The left side of an indoor toy shopping cart closes its basket, keeps 40 mm play food in and on view, and carries half of 3 kg of shopping, of 5 N on the tray, of 25 N on the handle and of 30 N on the lid, which shuts on its rim; 60,000 are needed a year. With x rearward and z up from the floor, its inner plane stands 88.5 mm from the cart's middle at x = 0 and spreads 1.5° rearward. Square to the cart's middle plane it takes snap studs, with catch faces 3.3 mm out, of 13 × 23 mm at (7,175), (−13,300), (269,175) and (307,362), 13 × 20 mm at (23,70) and (76,89), and 21 × 21 mm at (350,475), with 1.5 mm fins at 60° that enter the socket's slits and stop the handle turning; 14 mm axles, keyed at 45°, at (3,45) and (299,45), with wheel hubs bearing 19.5 mm out; a 5 mm lid pin at (280,375), 12 mm long from an ear whose face is 92.5 mm from the cart's middle; and a 2 mm floor plate, underside at z = 161, whose edge reaches 18.1 mm out.

All the interfaces point across the cart, so one injection moulding drawn that way can hold them without slides. I use polypropylene, which stands the snaps. The piece is a 2 mm shell, open inward and 20.5 mm deep at the basket's bands, with wall, leg and handle arm in one.

Each stud socket is a tube slit 13 mm deep, into four fingers, or six for the large stud. Its lip catches the ring by 0.6 mm. The bore behind the lip runs out through the face, so the mould forms the catch from both sides.

Two ledges, 5 mm deep and 2.2 mm apart, hold the floor plate. The axle seats are notched for the keys and end in bosses for the hubs. The lid pin gets a closed tube.

Six windows show the food. The round ones are 23 mm and the fans about 26 mm, too small for a 40 mm piece, and collars stiffen their edges. Ribs inside tie the flanges together across the leg's neck and the arm's root.

The model, in FreeCAD:

```python
"""Left frame: X rearward, Y up from the floor (the brief's z), Z outward from the cart's middle."""

import FreeCAD as App
import Part
from FreeCAD import Vector
from math import copysign, cos, radians, sin, sqrt, tan

WALL, RIB, DRAFT, PLAY = 2, 1.4, 2.5, 0.2
HALF, FLARE = 88.5, 1.5  # half the room between the frames at x = 0; they spread toward the rear
AXLES = (3, 299)
WHEEL_R = 45
SLOT_LEAN = 45
SHAFT_D = 14
BLADE = 3
COLLAR_D = 20
KEY_LONG = 4
BEARING_LONG = 19.5
END_PLAY = 0.5
BOTTOM, FRONT_X, REAR_X = 153, -2, 277  # the basket's underside, and where that begins and ends
FRONT_LEAN, REAR_LEAN, FRONT_HIGH, REAR_HIGH = 9, 11.5, 160, 229
FRONT_RIM, REAR_RIM, LOW_BAND = 23, 39, 46  # widths of the bands
BAND_DEEP, STEP, CORNER_R, RIM_R = 20.5, 3, 14, 6
WAVE_X, WAVE_PITCH, WAVE_HIGH, WAVE_R = 37, 90, 12, 80
ROPES, ROPE_AT, ROPE_PITCH, ROPE_SLOPE, ROPE_ANGLE, ROPE_BEND = 6, (10, 311), 55, 11, 48, 46
GROOVE_R, GROOVE_DEEP = 12, 0.8
ROUND_WINDOWS, WINDOW_D, WINDOW_DEEP = [(21, 241), (62, 246)], 23, 4
UPPER_WINDOWS, LOWER_WINDOWS = [(36, 258), (77, 266)], [(8, 225), (45, 228)]
FAN_R, HOLLOW_R, HOLLOW_DEEP = 26, 34, 3
SLOPE, DECK, NOSE_R, BELLY, LEG_LONG = 19.5, 28, 24, 30, 218  # the straight front of the leg
LEG_REAR = [(177, 76, 130), (296, 6, 28), (332, 43, 28), (267, 142, 15), (271, 172, 7), (212, 172, 7)]
STRUT = [(75, 96, 3), (104, 101, 3), (137, 160, 3), (110, 160, 3)]
ARM = [(243, 349, 11), (309, 349, 11), (320, 429, 32), (365, 463, 11), (346, 495, 11), (281, 457, 70)]
ARM_GROOVES, ARM_GROOVE_ANGLE, ARM_BEND = [(288, 409), (300, 442)], 20, 36
LEG_DEEP, LEG_R, STRUT_DEEP, ARM_DEEP, ARM_R = 18.5, 5, 5, 18, 9
GRIP_AT, HEAD_R, HEAD_DEEP = (350, 475), 22, 19.5
STUD_D, STUD_LONG, STUD_IN, BOSS_WALL = 13, 23, 12.5, 2.1
LOW_STUD, FRONT_STUD, REAR_STUD = 20, 147, 211  # up the basket's front and rear edges
BARB = 0.6
LIP = 3
FINGER = 1.5
FINGER_LONG = 13
SLIT = 2
FLOOR_Z = 161
FLOOR_X = (9.9, 265.4)
LEDGE = 5
SIDE_LEDGE_LONG = 230
TRAY_STUDS, TRAY_STUD_V, TRAY_STUD_LONG = (30, 86), 16, 20  # the first stud is behind the wheel
GRIP_STUD_D = 21
GRIP_STUD_LONG = 21
GRIP_TURN = 60
PIVOT = (280, 375)
EAR_Y = 92.5
PIN_D = 5
EYE_WALL = 1.5
FRAME_RIBS = [((235, BOTTOM + RIB), 74, 0), ((282, 368), 68, 11), ((282.5, 339.5), 84, -36), ((280.7, 371.5), 7, 101)]
FLARED = App.Placement(Vector(0, 0, HALF), App.Rotation(Vector(0, 1, 0), -FLARE))


def half(x):
    """Half the room between the frames at x."""
    return HALF + x * tan(radians(FLARE))


def reach(start, angle, along, across=0):
    """The point so far along a slanted line in side view, and so far to its left."""
    c, s = cos(radians(angle)), sin(radians(angle))
    return start[0] + along * c - across * s, start[1] + along * s + across * c


def front(up, inward=0):
    return reach((FRONT_X, BOTTOM), 90 + FRONT_LEAN, up, -inward)


def rear(up, inward=0):
    return reach((REAR_X, BOTTOM), 90 - REAR_LEAN, up, inward)


def on_slope(u, v):
    return reach((0, WHEEL_R), SLOPE, u, v)


def seat(at, turn=0):
    """A place on the inner plane of a frame."""
    return App.Placement(Vector(*at, half(at[0])), App.Rotation(Vector(0, 0, 1), turn))


def placed(body, place):
    """A body moved to its place."""
    moved = body.copy()
    moved.Placement = place * body.Placement
    return moved


SOCKETS = [
    *[(front(up, STUD_IN), FRONT_LEAN, STUD_D, STUD_LONG) for up in (LOW_STUD, FRONT_STUD)],
    *[(rear(up, STUD_IN), -REAR_LEAN, STUD_D, STUD_LONG) for up in (LOW_STUD, REAR_STUD)],
    *[(on_slope(u, TRAY_STUD_V), SLOPE, STUD_D, TRAY_STUD_LONG) for u in TRAY_STUDS],
    (GRIP_AT, 90 - GRIP_TURN, GRIP_STUD_D, GRIP_STUD_LONG),
]


def unit(vector):
    """The direction of a vector."""
    return Vector(vector).normalize()


def arc(centre, start, end):
    """The shorter arc round a centre."""
    middle = centre + unit((start - centre) + (end - centre)) * (start - centre).Length
    return Part.Arc(start, middle, end).toShape()


def outline(corners, inset=0, height=0):
    """A polygon from (x, y) or (x, y, corner radius), anticlockwise."""
    up = Vector(0, 0, 1)
    ends = []  # where each corner begins and ends, and the centre of its arc
    for i, (x, y, *radius) in enumerate(corners):
        last, following = corners[i - 1], corners[(i + 1) % len(corners)]
        corner = Vector(x, y, height)
        before = unit(Vector(x - last[0], y - last[1], 0))
        after = unit(Vector(following[0] - x, following[1] - y, 0))
        bend = before.cross(after).z / (1 + before.dot(after))  # tangent of half the turn
        trim = radius[0] * abs(bend) if radius else inset * bend
        centre = None
        if radius:
            centre = corner - before * trim + up.cross(before) * copysign(radius[0], bend)
        ends.append((
            corner - before * trim + up.cross(before) * inset,
            corner + after * trim + up.cross(after) * inset,
            centre,
        ))
    edges = []
    for last, (enter, leave, centre) in zip(ends, ends[1:] + ends[:1]):
        edges.append(Part.makeLine(last[1], enter))
        if centre is not None:
            edges.append(arc(centre, enter, leave))
    return Part.Wire(edges)


def turned(profile):
    """A body of revolution from corners (x, z)."""
    face = Part.Face(outline(profile)).rotated(Vector(0, 0, 0), Vector(1, 0, 0), 90)
    return face.revolve(Vector(0, 0, 0), Vector(0, 0, 1), 360)


def drafted(corners, height, inset=0, taper=DRAFT):
    """A block along Z that narrows away from its outline."""
    base = outline(corners, inset)
    top = outline(corners, inset + abs(height) * tan(radians(taper)), height)
    return Part.makeLoft([base, top], True)


def bar(long, wide, height, taper):
    """A drafted block on a rectangle round the origin."""
    x, y = long / 2, wide / 2
    return drafted([(-x, -y), (x, -y), (x, y), (-x, y)], height, taper=taper)


def top_face(body):
    return max(body.Faces, key=lambda face: face.CenterOfMass.z)


def pad(corners, depth, edge, inset):
    """A drafted block with a round edge."""
    block = drafted(corners, depth - inset, inset)
    return block.makeFillet(edge - inset, top_face(block).Edges)


def band(corners, depth, corner, edges, inset):
    """A strip of the basket's side that curls round both its corners; edges: the lower and the upper radius."""
    def rearward(body):
        return sorted(top_face(body).Edges, key=lambda edge: edge.CenterOfMass.x)

    strip = drafted(corners, depth - inset, inset)
    rim = rearward(strip)
    strip = strip.makeFillet(corner - inset, [rim[0], rim[-1]])
    for side, radius in zip((min, max), edges):
        edge = side(rearward(strip)[1:-1], key=lambda edge: edge.CenterOfMass.y)
        strip = strip.makeFillet(radius - inset, [edge])
    return strip


def groove(length, bend):
    """A round groove along X under z = 0, which bends down beyond both ends."""
    lift = GROOVE_R - GROOVE_DEEP
    cutter = Part.makeCylinder(GROOVE_R, length, Vector(0, 0, lift), Vector(1, 0, 0))
    for end, turn in ((0, -1), (length, 1)):
        circle = Part.makeCircle(GROOVE_R, Vector(end, 0, lift), Vector(1, 0, 0))
        profile = Part.Face(Part.Wire([circle]))
        cutter = cutter.fuse(profile.revolve(Vector(end, 0, lift - bend), Vector(0, turn, 0), 45))
    return cutter


def roped(block, points, angle, bend):
    """Slanted rope grooves across the face of a block, which follow its round edges and fade out there."""
    face = top_face(block)
    z = face.CenterOfMass.z
    for at in points:
        line = Part.makeLine(*[Vector(*reach(at, angle, far), z) for far in (-45, 45)])
        span = face.common(line).Edges[0]
        start = span.Vertexes[0].Point
        along = span.Vertexes[-1].Point - start
        place = App.Placement(start, App.Rotation(Vector(1, 0, 0), along))
        block = block.cut(placed(groove(along.Length, bend), place))
    return block


def frame_body(inset=0):
    """The outside of a side frame as a solid, Z outward; with an inset, the room within it."""
    wall = [front(LOW_BAND / 2, STEP), rear(LOW_BAND / 2, STEP), rear(REAR_HIGH - 12, STEP), front(FRONT_HIGH - 10, STEP)]
    wave = [(WAVE_X + k * WAVE_PITCH / 2, front(LOW_BAND)[1] - WAVE_HIGH * (1 - k % 2), WAVE_R) for k in range(4, -1, -1)]
    foot = [front(0), rear(0), rear(LOW_BAND + 2), *wave, front(LOW_BAND)]
    top = [front(FRONT_HIGH - FRONT_RIM), rear(REAR_HIGH - REAR_RIM), rear(REAR_HIGH), front(FRONT_HIGH)]
    leg = [(*on_slope(-NOSE_R, DECK), NOSE_R), (*on_slope(-NOSE_R, -BELLY), BELLY), *LEG_REAR, (*on_slope(LEG_LONG, DECK), 20)]
    rim = band(top, BAND_DEEP, CORNER_R, (STEP, RIM_R), inset)
    arm = pad(ARM, ARM_DEEP, ARM_R, inset)
    if not inset:
        rim = roped(rim, [reach(ROPE_AT, ROPE_SLOPE, k * ROPE_PITCH) for k in range(ROPES)], ROPE_ANGLE, ROPE_BEND)
        arm = roped(arm, ARM_GROOVES, ARM_GROOVE_ANGLE, ARM_BEND)
    r, high = HEAD_R - inset, HEAD_DEEP - inset
    head = turned([(0, 0), (r, 0), (r - high * tan(radians(DRAFT)), high, ARM_R - inset), (0, high)])
    body = band(wall, BAND_DEEP - STEP, CORNER_R - STEP, (), inset)
    for piece in (
        band(foot, BAND_DEEP, CORNER_R, (RIM_R, STEP), inset),
        rim,
        arm,
        head.translated(Vector(*GRIP_AT, 0)),
        pad(leg, LEG_DEEP, LEG_R, inset),
        pad(STRUT, STRUT_DEEP, STRUT_DEEP / 2, inset),
    ):
        body = body.fuse(piece)
    return placed(body.removeSplitter(), FLARED)


def bore(d, start, length):
    """A drafted bore for a stud or an axle of diameter d, opening outward."""
    return turned([(0, start), (d / 2 + 0.1, start), (d / 2 + 0.35, length + 1), (0, length + 1)])


def boss(d, length):
    """The collar round a stud or an axle on the outside of a frame."""
    r = d / 2 + BOSS_WALL
    return turned([(0, 10), (r + 0.3, 10), (r, length, 1.2), (0, length)])


def socket(d, length):
    """A tube slit into four fingers, or six for the grip, with a lead-in and a lip at their free ends."""
    r, root, cuts = d / 2, length - 1.5, 2 if d == STUD_D else 3
    tube = turned([(r + 0.2, PLAY), (r + FINGER, PLAY), (r + FINGER + 0.35, root), (r - BARB, root), (r - BARB, LIP - 1)])
    for k in range(cuts):
        slit = bar(2 * d, SLIT, FINGER_LONG, 1)
        tube = tube.cut(slit.rotated(Vector(0, 0, 0), Vector(0, 0, 1), (k + 0.5) * 180 / cuts))
    return tube


def lid_eye():
    """The bearing of the lid's pin, a closed tube, and its countersunk bore."""
    r, mouth, end = PIN_D / 2 + PLAY, EAR_Y + 2 * PLAY - half(PIVOT[0]), ARM_DEEP - WALL - 0.2
    tube = turned([(0, mouth), (r + EYE_WALL, mouth), (r + EYE_WALL + 0.2, end + 1), (0, end + 1)])
    return tube, turned([(0, mouth), (r + 0.7, mouth), (r + 0.1, mouth + 1), (r - 0.1, end), (0, end)])


def frame_ribs():
    """Ribs that tie the flanges of leg and arm into those of the basket."""
    ribs = []
    for middle, long, slope in FRAME_RIBS:
        place = App.Placement(Vector(*middle, half(REAR_X) + BAND_DEEP), App.Rotation(Vector(0, 0, 1), slope))
        ribs.append(placed(bar(long, RIB, -BAND_DEEP - 4, 0.6), place))
    return ribs[0].fuse(ribs[1:]).common(frame_body(WALL / 2))


def ledges(long, low, high):
    """Two ledges along X under z = 0, with a groove for the floor between low and high."""
    ledge = bar(long, RIB, -LEDGE - WALL / 4, DRAFT)
    return [ledge.translated(Vector(0, y, WALL / 4)) for y in (low - RIB / 2, high + RIB / 2)]


def fan_outline(grow, height):
    """A quarter disc with a hollow underside and round corners."""
    inner, outer = FAN_R - 2, HOLLOW_R + 2
    hollow = Vector(-FAN_R / 2, HOLLOW_DEEP - HOLLOW_R, 0)

    # Centres of the round corners
    top = Vector(-2, sqrt(inner**2 - 2**2), 0)
    foot = Vector(-2, hollow.y + sqrt(outer**2 - (hollow.x + 2) ** 2), 0)
    toward = unit(hollow)
    along = (inner**2 - outer**2 + hollow.Length**2) / (2 * hollow.Length)
    tip = toward * along + Vector(toward.y, -toward.x, 0) * sqrt(inner**2 - along**2)

    start, point = Vector(grow, foot.y, 0), Vector(grow, top.y, 0)
    edges = [Part.makeLine(start, point)]
    for centre, end in (
        (top, unit(top) * (FAN_R + grow)),
        (Vector(0, 0, 0), unit(tip) * (FAN_R + grow)),
        (tip, hollow + unit(tip - hollow) * (HOLLOW_R - grow)),
        (hollow, hollow + unit(foot - hollow) * (HOLLOW_R - grow)),
        (foot, start),
    ):
        edges.append(arc(centre, point, end))
        point = end
    return Part.Wire(edges).translated(Vector(0, 0, height))


def windows(grow=0):
    """The openings of a side frame, which widen inward; grown, their collars, which narrow."""
    side = -1 if grow else 1
    start = BAND_DEEP - STEP + side
    end = start - WINDOW_DEEP - side
    end_grow = grow + side * (start - end) * tan(radians(1))
    disc = turned([(0, end), (WINDOW_D / 2 + end_grow, end), (WINDOW_D / 2 + grow, start), (0, start)])
    fan = Part.makeLoft([fan_outline(end_grow, end), fan_outline(grow, start)], True)
    rows = ((disc, ROUND_WINDOWS, 0), (fan, UPPER_WINDOWS, 0), (fan, LOWER_WINDOWS, 180))
    return [placed(shape, seat(at, turn)) for shape, row, turn in rows for at in row]


def make_left_frame():
    frame = frame_body()
    for at, turn, d, length in SOCKETS:
        frame = frame.fuse(placed(boss(d, length), seat(at)))
    for x in AXLES:
        frame = frame.fuse(placed(boss(SHAFT_D, BEARING_LONG), seat((x, WHEEL_R))))
    frame = frame.cut(frame_body(WALL)).fuse(frame_ribs())

    # Windows, each with a collar turned inward
    for collar in windows(RIB):
        frame = frame.fuse(collar)
    for opening in windows():
        frame = frame.cut(opening)

    # The groove for the floor
    place = FLARED * App.Placement(Vector(sum(FLOOR_X) / 2, 0, BAND_DEEP - WALL), App.Rotation())
    for ledge in ledges(SIDE_LEDGE_LONG, FLOOR_Z, FLOOR_Z + WALL + PLAY):
        frame = frame.fuse(placed(ledge, place))

    # Snap sockets
    for at, turn, d, length in SOCKETS:
        frame = frame.fuse(placed(socket(d, length), seat(at, turn)))
    for at, turn, d, length in SOCKETS:
        frame = frame.cut(placed(bore(d, LIP, length), seat(at)))

    # Axle seats, notched for the axle's key
    r, root = SHAFT_D / 2 + WALL, LEG_DEEP - WALL / 2
    notch = bar(COLLAR_D + 2, BLADE + 2 * PLAY, KEY_LONG + END_PLAY, 1)
    for x in AXLES:
        place = seat((x, WHEEL_R), SLOT_LEAN)
        frame = frame.fuse(placed(turned([(0, PLAY), (r - 0.2, PLAY), (r + 0.15, root), (0, root)]), place))
        frame = frame.cut(placed(bore(SHAFT_D, PLAY, BEARING_LONG), place))
        frame = frame.cut(placed(notch, place))

    tube, eye = lid_eye()
    frame = frame.fuse(placed(tube, seat(PIVOT))).cut(placed(eye, seat(PIVOT)))
    return frame.removeSplitter()


result = make_left_frame()
Part.show(result)
```
